- Needed: 300 a year, two per stage. Each trips a limit switch as the table passes.
- Datum: the table's underside, z 0; y from the stage's centre line; x from the cam's middle.
- Table: M2 threads at x ±3, y 47.5; edge at y 51.
- Switch roller: 4.8 mm across, 18.6 below the datum. Its outermost point is at y 37.9 when free, and 36.0 with the lever fully in. It meets the cam along x.
- The trip point must be adjustable in y, and a cam set up to 1 mm too deep must not press the roller with more than about 8 N.
- Keep clear of the rail, which reaches y 31.4 from z −6 to −13.
- Vacuum, 120 °C bake.

Sparing the switch calls for a cam that gives, so it is a Z of 0.5 mm spring strip in 301, laser cut and bent with 2 mm inner radii. The upright web is 12 mm wide and about 18.5 mm long. At 8 N it bends by FL³/3EI = 0.7 mm, and the bending of the foot brings the nose to about 1 mm.

The web stands at y 41, well outside the rail, and the lower leg reaches in to y 36.25. That presses the roller 1.6 mm and stops just short of the lever's end. The nose has a 4 mm flat between two ramps. Each ramp falls back 2.4 mm, beyond the free roller, so the roller is picked up on a slope from either side.

Two slots, 4 × 2.4 mm, run in y. They give the M2 screws 1 mm each way to set the trip.

The part in FreeCAD (millimetres):

```python
"""Switch cam. A Z of spring strip under the back of the table; z = 0 is the table's underside."""

import math

import FreeCAD as App
import Part
from FreeCAD import Vector

CLEAR = {2: 2.4, 3: 3.4, 4: 4.5}
AXIS_Z = 30  # screw above the mounting face
TABLE_UNDER = -5
TRAY_FLOOR = 3.5
SWITCH_Y = 24.5
SWITCH_T = 5.8
SWITCH_Z = TRAY_FLOOR + SWITCH_T / 2
CAM_T = 0.5
CAM_R = 2
CAM_L = 12
CAM_FLAT_L = 4
CAM_RAMP_H = 2.4
CAM_SLOT_L = 4
CAM_NOSE_Y = SWITCH_Y + 11.75
CAM_WEB_Y = 41
CAM_BACK_Y = 51
CAM_SCREW_X = 3
CAM_SCREW_Y = 47.5
CAM_DROP = AXIS_Z + TABLE_UNDER - SWITCH_Z + CAM_T / 2
CAM_SLOTS = [(s * CAM_SCREW_X, CAM_SCREW_Y) for s in (-1, 1)]


def side_point(y, z):
    return Vector(-CAM_L / 2, y, z)


def bend(centre, radius, start, end):
    """Quarter arc about centre; start and end are unit directions (y, z)."""
    directions = (start, ((start[0] + end[0]) * math.sqrt(0.5), (start[1] + end[1]) * math.sqrt(0.5)), end)
    points = [side_point(centre[0] + radius * y, centre[1] + radius * z) for y, z in directions]
    return Part.Arc(*points).toShape()


def prism(edges, direction):
    return Part.Face(Part.Wire(edges)).extrude(direction)


foot, web = CAM_T - CAM_DROP, CAM_WEB_Y + CAM_T
low = (CAM_WEB_Y - CAM_R, foot + CAM_R)  # bend centres
high = (web + CAM_R, -CAM_T - CAM_R)

side = [
    Part.makePolygon([side_point(low[0], foot), side_point(CAM_NOSE_Y, foot), side_point(CAM_NOSE_Y, -CAM_DROP), side_point(low[0], -CAM_DROP)]),
    bend(low, CAM_R + CAM_T, (0, -1), (1, 0)),
    Part.makeLine(side_point(web, low[1]), side_point(web, high[1])),
    bend(high, CAM_R, (-1, 0), (0, 1)),
    Part.makePolygon([side_point(high[0], -CAM_T), side_point(CAM_BACK_Y, -CAM_T), side_point(CAM_BACK_Y, 0), side_point(high[0], 0)]),
    bend(high, CAM_R + CAM_T, (0, 1), (-1, 0)),
    Part.makeLine(side_point(CAM_WEB_Y, high[1]), side_point(CAM_WEB_Y, low[1])),
    bend(low, CAM_R, (1, 0), (0, -1)),
]
cam = prism([edge for piece in side for edge in piece.Edges], Vector(CAM_L, 0, 0))

down = Vector(0, 0, -CAM_DROP)
cuts = []
for s in (-1, 1):
    ramp = Part.makePolygon([
        Vector(s * CAM_FLAT_L / 2, CAM_NOSE_Y, 0),
        Vector(s * CAM_L / 2, CAM_NOSE_Y, 0),
        Vector(s * CAM_L / 2, CAM_NOSE_Y + CAM_RAMP_H, 0),
        Vector(s * CAM_FLAT_L / 2, CAM_NOSE_Y, 0),
    ])
    cuts.append(prism(ramp.Edges, down))
for x, y in CAM_SLOTS:
    r = CLEAR[2] / 2
    h = CAM_SLOT_L / 2 - r
    slot = [
        Part.makeLine(Vector(x + r, y - h, 0), Vector(x + r, y + h, 0)),
        Part.Arc(Vector(x + r, y + h, 0), Vector(x, y + h + r, 0), Vector(x - r, y + h, 0)).toShape(),
        Part.makeLine(Vector(x - r, y + h, 0), Vector(x - r, y - h, 0)),
        Part.Arc(Vector(x - r, y - h, 0), Vector(x, y - h - r, 0), Vector(x + r, y - h, 0)).toShape(),
    ]
    cuts.append(prism(slot, down))

result = cam.cut(cuts).removeSplitter()
Part.show(result)
```
